Four rubber dampers isolate a drone's camera gimbal, and this is the fixed plate above them, made 150 times a year for use outdoors. About the gimbal's pan axis, it hangs from four M3 posts at 42 mm to either side and 16 mm fore and aft, and holds the dampers at 33 mm to either side and 33 mm fore and aft; each damper has an 8 mm neck in a groove 2 mm wide. A square electronics cover, 52 mm across and centred on the axis, must lift out upward through the plate, and a hard landing puts 75 N on each damper.

The damper's groove settles the thickness at 2 mm, and its neck settles the 8 mm holes. What remains is to join posts and dampers round a large opening.

That opening is 54 mm square, 1 mm clear of the cover on each side. The plate becomes a frame, widest at the sides where the posts pull: 20 mm from opening to edge. Across a post's hole 16.6 mm is left. A damper 17 mm further out bends it by 75 × 17 = 1,275 N mm over 11 mm³, about 116 MPa. Aluminium 6061 yields near 275 MPa, so it does the job.

Front and rear strips carry no post and are only 8 mm wide. Lobes at the corners leave metal round the damper holes. Outer corners have 6 mm radii. It is laser-cut in one pass with no threads, then deburred and anodised.

The model, in OpenSCAD:

```openscad
// Carrier plate. The upper damper plate, which hangs under the nose plate on four posts.

$fn = 96;

CORNERS = [[-1, -1], [-1, 1], [1, 1], [1, -1]];  // front right, rear right, rear left, front left
CLEAR = 3.4;  // M3 clearance hole, ISO 273 medium
PLATE_T = 2;
HANGER_X = 42;
HANGER_Y = 16;
DAMPER_AT = 33;
DAMPER_HOLE = 8;
DAMPER_LOBE = 17;
COVER_W = 52;

side = DAMPER_AT + DAMPER_LOBE / 2;
ear = HANGER_X + 5;
quarter = [[18, 35], [26, side], [side, side], [side, 26], [ear, 21]];

function reversed(points) = [for (i = [len(points) - 1 : -1 : 0]) points[i]];

function both_sides(half) = concat(half, [for (p = reversed(half)) [-p[0], p[1]]]);

// Rounds the inner corners, then the outer ones
module outline(points, r) {
    offset(r = r) offset(delta = -r)
        offset(r = -r) offset(delta = r)
            polygon(points);
}

module rounded_square(w, r) {
    offset(r = r) square(w - 2 * r, center = true);
}

module four(x, y) {
    for (c = CORNERS)
        translate([c[0] * x, c[1] * y]) children();
}

linear_extrude(PLATE_T)
    difference() {
        outline(both_sides(concat([for (p = quarter) [p[0], -p[1]]], reversed(quarter))), r = 6);
        four(DAMPER_AT, DAMPER_AT) circle(DAMPER_HOLE / 2);
        four(HANGER_X, HANGER_Y) circle(CLEAR / 2);
        rounded_square(COVER_W + 2, 6);  // the board cover lifts out through it
    }
```
